The top ring of a pipette's counter shows tenths of a microlitre, turns with the setting spindle and has to click at each figure. Take its lower face as zero.

- Spindle: hexagon, 6.5 mm across flats, sliding 13 mm through the ring at each stroke.
- Fixed post: 9.7 mm across, reaching up to 3.3 mm inside the ring.
- Pinion: axle 9.8 mm from the axis, eight teeth of module 0.7, 7 mm over the tips. From below, every second tooth reaches 1.45 mm and the others 3.35 mm. The ring moves it two teeth per turn and locks it otherwise.
- Click spring: two noses between 5.0 and 7.5 mm, 72° either side of the axle, pressing inwards with 0.9 to 1.9 N from 5.1 mm off the axis.
- Cover plate at 7.6 mm, with an 8.6 mm hole; it must not rest on the spring.
- Next ring below: its upper face, at zero, carries this ring. It has a 10.1 mm hole and 20 teeth, 15 mm over the tips, which the carry teeth must clear by 0.2 mm.

The bore around the ring has a radius of 8.6 mm. 50,000 a year.

Ten clicks a turn call for a ten-pointed star. It stands on top of the ring and has rounded notches about 0.9 mm deep, with no flats between them, so the spring always pulls the ring to a figure. The noses press from both sides and largely balance each other. The star's top, at 7.6 mm, stands 0.1 mm above the spring and so carries the cover plate.

The hexagonal hole is 6.7 mm across flats at the top and widens downwards for draft. Its 0.2 mm of play lets the spindle slide freely, at the price of about ±3° of lost motion. A cone beneath it opens into the recess. The recess below is 3.6 mm deep and clears the post by 0.3 mm.

The drum is 15 mm across. Its smooth band from 2.1 to 4.8 mm carries the figures and locks the pinion's long teeth. Two teeth underneath make the carry. I mould the ring in acetal.

The model, in OpenSCAD:

```openscad
/*
Tenths ring. The spindle's hexagon slides in it; the star on its upper face
has a notch for each reading, and runs under the thrust plate
*/

$fn = 96;
eps = 0.01;

DRAFT = 0.5;
SLOPE = tan(DRAFT);
RIB_Z = 54.2;
HEX = 6.5;
HEX_PLAY = 0.2;
RING_R = 7.5;
RING_H = 6.2;
RING_Z = 33.4;
DIGITS = 10;
MODULE = 0.7;
RING_TEETH = 20;
THINNING = 0.1;  // of the teeth, for backlash
RING_ROOT = 6.1;
PINION_LIFT = 5;
// levels on a ring
CARRY_H = 2.1;
LOCK_H = 4;
DRUM_H = 4.8;
PLAY = 0.2;
END_PLAY = 0.3;
THRUST_T = 0.5;
// the click's cam on the tenths ring, which holds the plate off the spring
STAR_ROOT = 5;
STAR_TIP = 6.2;
STAR_ROUND = 0.6;
STAR_PROUD = 0.1;
CLICK_Z = RING_Z + PINION_LIFT + 2 * RING_H;
THRUST_Z = RIB_Z - END_PLAY - THRUST_T;
CLICK_W = THRUST_Z - STAR_PROUD - CLICK_Z;
POST_D = 10;
POST_H = 15.7;

recess = POST_H - 2 * RING_H + END_PLAY;
top = PINION_LIFT + CLICK_W + STAR_PROUD;

function polar(r, angle) = r * [cos(angle), sin(angle)];

// Points of the arc from a through b to c, less than half a turn.
function arc(a, b, c, steps = 12) =
    let (
        u = b - a,
        v = c - a,
        centre = a + [v.y * (u * u) - u.y * (v * v), u.x * (v * v) - v.x * (u * u)] / (2 * cross(u, v)),
        r = norm(a - centre),
        start = atan2(a.y - centre.y, a.x - centre.x),
        end = atan2(c.y - centre.y, c.x - centre.x),
        sweep = (end - start + 540) % 360 - 180
    )
    [for (i = [0:steps]) centre + polar(r, start + sweep * i / steps)];

// A root circle with involute teeth at the given angles.
module teeth(count, root, tip, angles) {
    pitch = MODULE * count / 2;
    base = pitch * cos(20);
    middle = (base + tip) / 2;
    function involute(r) = let (a = acos(base / r)) tan(a) * 180 / PI - a;
    function half(r) =
        (PI * MODULE / 2 - THINNING) / (2 * pitch) * 180 / PI + involute(pitch) - involute(r);

    flank = arc(polar(base, -half(base)), polar(middle, -half(middle)), polar(tip, -half(tip)));
    other = [for (i = [len(flank) - 1:-1:0]) [flank[i].x, -flank[i].y]];

    circle(root);
    for (angle = angles)
        rotate(angle)
            polygon(concat([[0, 0]], flank, [[tip, 0]], other));
}

// What is cut from a ring to leave that many teeth.
module tooth_spaces(count) {
    angles = [for (k = [0:1:count - 1]) (k + 0.5) * 360 / RING_TEETH];
    difference() {
        circle(RING_R + 1);
        teeth(RING_TEETH, RING_ROOT, RING_R + 0.2, angles);
    }
}

// A cut from the underside up to the given height.
module cut_below(height) {
    translate([0, 0, -eps])
        linear_extrude(height + eps)
            children();
}

// A smooth drum; beneath it the two carry teeth, with a gap between two
// numerals for the pinion's long tooth.
module ring_blank() {
    step = 360 / RING_TEETH;
    difference() {
        cylinder(h = DRUM_H, r = RING_R);
        cut_below(CARRY_H) tooth_spaces(2);
        cut_below(LOCK_H)
            intersection() {
                tooth_spaces(2);
                polygon([[0, 0], polar(2 * RING_R, step / 2), polar(2 * RING_R, 1.5 * step)]);
            }
        cut_below(PLAY) tooth_spaces(0);
    }
}

module star() {
    points = [for (k = [0:2 * DIGITS - 1]) polar(k % 2 == 1 ? STAR_TIP : STAR_ROOT, k * 180 / DIGITS)];
    translate([0, 0, DRUM_H - eps])
        linear_extrude(top - DRUM_H + eps)
            offset(r = -STAR_ROUND)
                offset(r = 2 * STAR_ROUND)
                    offset(delta = -STAR_ROUND)
                        polygon(points);
}

module post() {
    r = (POST_D + PLAY) / 2 - RING_H * SLOPE;
    translate([0, 0, -eps])
        cylinder(h = recess + eps, r1 = r + eps * SLOPE, r2 = r - recess * SLOPE);
}

// Widens downwards, its corners rounded by the draft.
module hexagon() {
    d = (HEX + HEX_PLAY) / cos(30);
    hull() {
        translate([0, 0, top])
            linear_extrude(eps)
                circle(d = d, $fn = 6);
        translate([0, 0, -eps])
            linear_extrude(eps)
                offset(r = top * SLOPE)
                    circle(d = d, $fn = 6);
    }
}

module lead() {
    translate([0, 0, recess - eps])
        cylinder(h = 1.2 + eps, r1 = HEX / 2 + 0.9 + eps, r2 = HEX / 2 - 0.3);
}

difference() {
    union() {
        ring_blank();
        star();
    }
    post();
    hexagon();
    lead();
}
```
